A guide for a vibration table needs an upright spring leaf that lets a block above it tilt and shift, yet holds it firmly along the leaf's width.

- Datum: the top edge of the fixed base. All clamps are 150 mm wide.
- The base grips the 25 mm below, with four M10 at a pitch of 41 mm, 12.5 mm down.
- Stiffening bars grip from 24 to 42 mm, with four M10 at the same pitch, 33 mm up.
- The block grips from 82 to 102 mm, with three M8 at a pitch of 41 mm, 92 mm up.
- Liners shorten the upper free strip to 38 mm and the lower one to 23 mm.
- The block tilts by 7.5 degrees and shifts by about 1 mm, each way, without end.
- It pulls along the width with 2.75 kN, 60 mm up.
- Forty a year.

Thickness decides this part: thin enough to bend for ever, thick enough to hold 2.75 kN edgewise. I choose 0.6 mm.

The tilt goes into the upper free strip, but not evenly, since the block's shift is set as well. Let the curvature be a + b x at the height x. Over both free strips, a tilt of 0.131 against a shift of 1 mm, taken 60 mm up, needs 61 a + 2,620 b = 0.131 and 1,040 a + 2,530 b = -1. So a = -0.00115 and b = 0.0000767, and the leaf bends most at the upper liner's edge, 81 mm up: 200,000 x 0.3 x 0.00506 = 304 MPa each way. The sideways pull bends the leaf in its own plane, most at the base: 2,750 x 60 / (0.6 x 150² / 6) = 73 MPa. At 81 mm up it adds 2,750 x 21 / 2,250 = 26 MPa, so the leaf sees 330 MPa there, its highest stress. Twice the thickness would double the first figure. The lower strip, 23 mm free, lets the block shift.

Hardened spring steel with polished edges should endure well over 400 MPa, still to be tested. The leaf is a plain rectangle of 127 x 150 mm with 2 mm corners. It is laser cut with its eight 11 mm and three 9 mm holes, which all lie under clamps, away from the bending strips. Blackening gives light protection without adding thickness.

The part in OpenSCAD (millimetres):

```openscad
// Upright leaf. Its x is the height over the base's top.

$fn = 96;

CLEAR_8 = 9;
CLEAR_10 = 11;
SHELF_Z = 430;
SHELF_T = 30;
SHELF_TOP = SHELF_Z + SHELF_T;
BLOCK_H = 175;
BLOCK_PLATE = [200, 196, 15];
BLOCK_TOP = SHELF_TOP + BLOCK_PLATE[2] + BLOCK_H;
GUIDE_W = 150;
BAR_W = 25;
BAR_PITCH = 41;
UPRIGHT_T = 0.6;
LOW_HINGE = 24;
TOP_HINGE = 40;
MID_W = 18;
KNEE_GRIP = 20;
BASE_H = 30;
BASE_TOP = BLOCK_TOP + BASE_H;
MID_Z = BASE_TOP + LOW_HINGE;
GRIP_Z = MID_Z + MID_W + TOP_HINGE;
KNEE_TOP = GRIP_Z + KNEE_GRIP;
CORNER_R = 2;

function row(pitch, count) = [for (k = [0 : count - 1]) (k - (count - 1) / 2) * pitch];

BAR_HOLES = row(BAR_PITCH, 4);
CHEEK_HOLES = row(BAR_PITCH, 3);

// Round holes, as a 2D cutter.
module holes(d, points) {
    for (p = points)
        translate(p)
            circle(d = d);
}

module leaf() {
    linear_extrude(height = UPRIGHT_T)
        difference() {
            offset(r = CORNER_R)
                offset(delta = -CORNER_R)
                    translate([-BAR_W, -GUIDE_W / 2])
                        square([KNEE_TOP - BASE_TOP + BAR_W, GUIDE_W]);
            holes(CLEAR_10, [for (x = [-BAR_W / 2, LOW_HINGE + MID_W / 2], v = BAR_HOLES) [x, v]]);
            holes(CLEAR_8, [for (v = CHEEK_HOLES) [GRIP_Z + KNEE_GRIP / 2 - BASE_TOP, v]]);
        }
}

leaf();
```
